Along the top of a cargo bed's side wall runs a low guard rail in three straight lengths, and this is the level one in the middle. The front length climbs to it at 37 degrees and the rear one falls away at 8 degrees, both of 25 mm square steel tube; the upper edges meet in two knees, 400 mm apart and 86 mm above the wall. The feet of the whole rail are 1,126 mm apart, and the front knee is 114 mm behind the front foot. Allow for 500 N sideways at the middle of the level length, from a strap or a person leaning. It lives outdoors, and 200 are made a year.

The three lengths should read and weld as one rail, so this one is 25 x 25 x 1.5 mm tube in S235, like its neighbours in outside size.

The sideways load is carried by the whole rail between its feet. It acts 314 mm from the front foot and 812 mm from the rear one, so bending is 500 x 314 x 812 / 1,126 = 113 N m. On a modulus of about 975 mm³ that is 116 MPa, about half the yield.

Each end is cut at half the angle of its knee, 18.5 degrees at the front and 4 degrees at the rear, so that the tube faces match and the weld closes the tube. The top side is 400 mm long and the underside about 390 mm. Both cuts are within a saw's reach.

The part in FreeCAD (millimetres):

```python
"""Guard top. +y is up; x runs rearward from the front knee, and y = 0 is the tube's middle, 12.5 below the upper edge."""

import math
import FreeCAD as App
import Part
from FreeCAD import Vector

TUBE = 25
TUBE_WALL = 1.5
RAIL_FLAT = 400
RAIL_UP, RAIL_DOWN = 37, 8  # degrees


def tube_radius(wall):
    return max(2 * wall, 3)


def rounded_bar(w, h, radius, start, length):
    """Bar along x, w along y, with its long edges rounded."""
    bar = Part.makeBox(length, w, h, Vector(start, -w / 2, -h / 2))
    return bar.makeFillet(radius, [e for e in bar.Edges if e.BoundBox.XLength > length / 2])


def tube(w, h, wall, start, end, mitres=(0, 0)):
    """Rectangular tube along x, w along y. A mitre leans its end by that angle toward +x at +y."""
    blank = (start - 2 * w, end - start + 4 * w)
    outer = rounded_bar(w, h, tube_radius(wall), *blank)
    inner = rounded_bar(w - 2 * wall, h - 2 * wall, tube_radius(wall) - wall, *blank)

    # side view between the mitres, wider than the tube
    lean_start, lean_end = [w * math.tan(math.radians(mitre)) for mitre in mitres]
    side = Part.makePolygon([
        Vector(start - lean_start, -w, -h),
        Vector(end - lean_end, -w, -h),
        Vector(end + lean_end, w, -h),
        Vector(start + lean_start, w, -h),
        Vector(start - lean_start, -w, -h),
    ])
    between = Part.Face(side).extrude(Vector(0, 0, 2 * h))
    return outer.cut(inner).common(between)


def guard_length(length, lean_start, lean_end):
    """A length of the guard rail, measured along its top."""
    back = [TUBE / 2 * math.tan(math.radians(lean)) for lean in (lean_start, lean_end)]
    return -back[0], length - back[1], (lean_start, lean_end)


GUARD_TOP = guard_length(RAIL_FLAT, -RAIL_UP / 2, RAIL_DOWN / 2)

guard = tube(TUBE, TUBE, TUBE_WALL, *GUARD_TOP)

result = guard
Part.show(result)
```
